Background: at its free end, a turning welding frame hangs on a spindle. This flange joins the two, and passes the welding current on.

Requirements, with the spindle's axis as datum, in mm:
- Spindle of 60 diameter, to be joined permanently; it stands 6 proud of the frame's side and centres the frame.
- Frame: four M12 bolts at (±60, ±78), reaching 21 past the frame's plate.
- Column's side: a copper ring, 240 outside and 160 inside, held by four M6 screws on a 176 circle at 0°, 90°, 180° and 270°, put in from the frame's side.
- Six M8 cap screws of the bearing housing, on a 135 circle from 0°, must be reached through the flange.
- 2.8 kN from the frame, 136 from the bearing's middle; 350 A.
- 120 a year.

S355 is the choice because the flange is welded to its spindle, and this steel welds without preheating. It is turned from a sawn disc to 240 mm, the ring's own diameter, so the copper is backed right to its rim.

The bearing aligns itself and resists no tilt, so the bolts carry 2.8 × 136 = 380 N m. Over a 120 mm spacing that is 1.6 kN a bolt. The 25 mm thickness takes the bolts' whole 21 mm of thread and keeps their ends off the ring.

Six 17 mm holes let the housing screws' 13 mm heads and a key pass, so the bearing can be opened with the flange welded on. The ring's screws are sunk 7 mm into the frame's side to leave that face flat; 6.5 mm of steel remains between them and the access holes. Both faces stay bare for the current, and the rest is blackened.

The part in CadQuery (millimetres):

```python
"""Tail flange."""

import cadquery as cq

CARTRIDGE_PCD = 135
SPINDLE_D = 60
RING_PCD = 176
END_BOLTS = (120, 156)
FLANGE_D = 240
FLANGE_T = 25
CLEAR = {3: 3.4, 4: 4.5, 5: 5.5, 6: 6.6, 8: 9, 10: 11, 12: 13.5, 16: 18}

disc = (
    cq.Workplane("XY")
    .circle(FLANGE_D / 2)
    .circle(SPINDLE_D / 2)
    .extrude(FLANGE_T)
    .faces(">Z")
    .edges()
    .chamfer(1)
)
disc = disc.faces(">Z").workplane(origin=(0, 0, FLANGE_T)).rarray(*END_BOLTS, 2, 2).hole(12)
disc = (
    disc.faces(">Z")
    .workplane(origin=(0, 0, FLANGE_T))
    .polarArray(CARTRIDGE_PCD / 2, 0, 360, 6)
    .hole(17)  # reach the housing's screws
)
disc = (
    disc.faces(">Z")
    .workplane(origin=(0, 0, FLANGE_T))
    .polarArray(RING_PCD / 2, 0, 360, 4)
    .cboreHole(CLEAR[6], 11, 7)
)

result = disc
```
